- A loose valve that steers oil in a metering station. Under pump pressure it must shut the outlet and let oil pass forward round itself. When the line is vented it must shut the inlet, open the outlet and let nothing back.
- Datum: the floor of its pocket.
- Pocket: 4 mm bore, reamed, straight for 5 mm, then a funnel through which the valve is fitted.
- Inlet: 2.5 mm hole in the centre of the floor.
- Outlet: a 2.4 mm nozzle on the axis, its face at 4.5, with a 1 mm hole.
- Travel between the two seats: 0.5 to 1 mm.
- Oil should pass at no more than 0.25 MPa.
- Mineral oil of 20 to 500 cSt, 1.5 MPa working and 2.25 MPa proof, -10 to 50 °C.
- No spring. 100,000 a year.

Both seats and the one-way skirt can be a single moulding if the material is soft and stands mineral oil: nitrile, 70 Shore A.

The valve is 3.7 mm long, which leaves 0.8 mm of travel before the nozzle. Its back is 3.5 mm across and covers the 2.5 mm inlet. A 1.7 mm stem shuts the 1 mm outlet.

From the back, the skirt flares to a 4.3 mm lip, so it presses on the 4 mm pocket by 0.15 mm a side. It is hollow toward the outlet. Pressure from behind folds it inward, and pressure from the front spreads it on the wall. By estimate it opens at about 0.12 MPa, but moulding tolerance moves this a good deal, so samples need testing.

Compression moulding leaves no gate mark on a sealing face. The mould parts at the skirt's end, 0.1 mm in front of the lip and only 4 mm across, which keeps flash off the pocket's wall.

The model, in CadQuery:

```python
"""Umbrella valve. Origin on the back, which shuts the inlet; the stem shuts the outlet; the skirt lets oil pass forward only."""

import cadquery as cq

VALVE_L = 3.7
VALVE_BASE_D, VALVE_BASE_L, VALVE_STEM_D = 3.5, 1, 1.7
SKIRT_ROOT, SKIRT_ROOT_D, SKIRT_BORE = 1.6, 2.1, 2.4
LIP_D, LIP_AT, LIP_L, LIP_T = 4.3, 3.2, 0.8, 0.25  # as moulded; it presses on the pocket's wall
SKIRT_END, SKIRT_END_D = 3.3, 4  # in front of the lip, so that the flash stays off the wall


def turned(points, plane="XZ"):
    """A solid of revolution about the plane's y axis, from (diameter, height) points."""
    return (
        cq.Workplane(plane)
        .polyline([(d / 2, h) for d, h in points])
        .close()
        .revolve(360, (0, 0), (0, 1))
    )


valve = turned([(0, 0), (VALVE_BASE_D, 0), (VALVE_BASE_D, VALVE_BASE_L), (LIP_D, LIP_AT), (SKIRT_END_D, SKIRT_END),
                (SKIRT_END_D - 2 * LIP_T, SKIRT_END), (SKIRT_BORE, LIP_AT - LIP_L), (SKIRT_ROOT_D, SKIRT_ROOT), (0, SKIRT_ROOT)])
valve = valve.union(cq.Workplane("XY").circle(VALVE_STEM_D / 2).extrude(VALVE_L))

result = valve
```
